- Output gear of a robot's axis motor, carried by the end of a hollow shaft.
- Datum: the free tip of the teeth, measured back toward the motor.
- Mesh: 22 straight teeth, module 1, 20°, from 0 to 19 mm.
- Shaft: starts at 19 mm with a bore of 18 mm, 67 mm deep. It is 32 mm outside up to 51 mm and 46 mm outside from 73 to 84 mm.
- A ball bearing sits on the shaft from 56 to 73 mm. Its seat must not swell.
- Torque: 9 N m rated, 25 N m in normal accelerations, 50 N m in stops and collisions, both ways. The gear must never work its way out.
- Runs in gearbox oil at up to 3,200 rpm.
- Yearly need: 3,000.

The shaft is wider than the 24 mm tip circle right behind the teeth, so the gear is hobbed as its own piece. The 18 mm shank lies below the 19.5 mm root circle, and the hob runs out over it.

The steel is 16MnCr5, case-hardened on the teeth. Root stress is 818 N / (19 x 1 x 0.31) = about 140 MPa at rated torque, and about 770 MPa at 50 N m.

The shank is ground to 18.03 mm from 21 to 49 mm, which is tight only inside the 32 mm nose. At about 120 MPa and a friction of 0.12 that grip carries about 205 N m. From 51 mm on it is 17.96 mm and free, so the bearing's seat keeps its size. A 6 mm cross hole at 78.5 mm, in the thick part of the shaft, takes a pin that stops the gear from creeping out. Two relief grooves let the grinding wheel run out.

CAD program (CadQuery, mm):

```python
"""Pinion. z runs back toward the motor, and the free tip of the teeth lies at z = -56: add 56 to a z for its distance from the tip."""

import math
import cadquery as cq

LEAD_IN = 0.5
MODULE, TEETH, PRESSURE_ANGLE, BACKLASH = 1, 22, 20, 0.05
Z_TIP = -56
Z_NOSE = -37
SHANK_D = 18
SHANK_TIGHT = 0.03
SHANK_FREE = 0.04
Z_TIGHT_END = -7
Z_SHANK = 29
PIN_D = 6
Z_PIN = 22.5
UNDERCUT = (2, 0.3)


def turn(point, angle):
    """The point (x, y), turned about the axis."""
    c, s = math.cos(math.radians(angle)), math.sin(math.radians(angle))
    return (point[0] * c - point[1] * s, point[0] * s + point[1] * c)


def turned(steps):
    """A turned piece from the steps (diameter, z) of its contour."""
    return cq.Workplane("XZ").polyline([(d / 2, z) for d, z in steps]).close().revolve(360, (0, 0), (0, 1))


def undercut(d, z, way):
    """The grinding wheel's run-out on a seat of diameter d, at the shoulder z, as (floor, from, to)."""
    return (round(d) - 2 * UNDERCUT[1], *sorted((z, z + way * UNDERCUT[0])))


PINION_D = MODULE * (TEETH + 2)
SHANK_GROOVES = [undercut(SHANK_D, Z_NOSE, 1), undercut(SHANK_D, Z_TIGHT_END, 1)]


def pinion_outline():
    """Involute teeth, one of them on +x."""
    pitch_r, root_r, tip_r = MODULE * TEETH / 2, MODULE * (TEETH / 2 - 1.25), PINION_D / 2
    base_r = pitch_r * math.cos(math.radians(PRESSURE_ANGLE))

    def involute(r):
        a = math.acos(base_r / r)
        return math.degrees(math.tan(a) - a)

    half = math.degrees((math.pi * MODULE / 2 - BACKLASH) / 2 / pitch_r) + involute(pitch_r)
    radii = [base_r + (tip_r - base_r) * (k / 4) ** 1.5 for k in range(5)]
    plan = cq.Workplane("XY", origin=(0, 0, Z_TIP)).moveTo(*turn((root_r, 0), -half))
    for at in (360 / TEETH * k for k in range(TEETH)):
        rising, falling = [[turn((r, 0), at + side * (half - involute(r))) for r in radii] for side in (-1, 1)]
        plan = (
            plan.lineTo(*rising[0])
            .spline(rising[1:], includeCurrent=True)
            .threePointArc(turn((tip_r, 0), at), falling[-1])
            .spline(falling[-2::-1], includeCurrent=True)
            .lineTo(*turn((root_r, 0), at + half))
            .threePointArc(turn((root_r, 0), at + 180 / TEETH), turn((root_r, 0), at + 360 / TEETH - half))
        )
    return plan.close()


(floor, _, z_tight), (_, _, z_free) = SHANK_GROOVES
tight, free = SHANK_D + SHANK_TIGHT, SHANK_D - SHANK_FREE

lead_in = turned([(PINION_D - 2 * LEAD_IN, Z_TIP), (PINION_D + 1, Z_TIP), (PINION_D + 1, Z_TIP + LEAD_IN + 0.5)])
shank = turned([(0, Z_NOSE), (floor, Z_NOSE), (floor, z_tight), (tight, z_tight), (tight, Z_TIGHT_END), (floor, Z_TIGHT_END),
                (floor, z_free), (free, z_free), (free, Z_SHANK), (0, Z_SHANK)]).faces(">Z").edges().chamfer(1)
pin_hole = cq.Workplane("YZ", origin=(-PINION_D / 2, 0, Z_PIN)).circle(PIN_D / 2).extrude(PINION_D)

result = pinion_outline().extrude(Z_NOSE - Z_TIP).cut(lead_in).union(shank).cut(pin_hole)
```
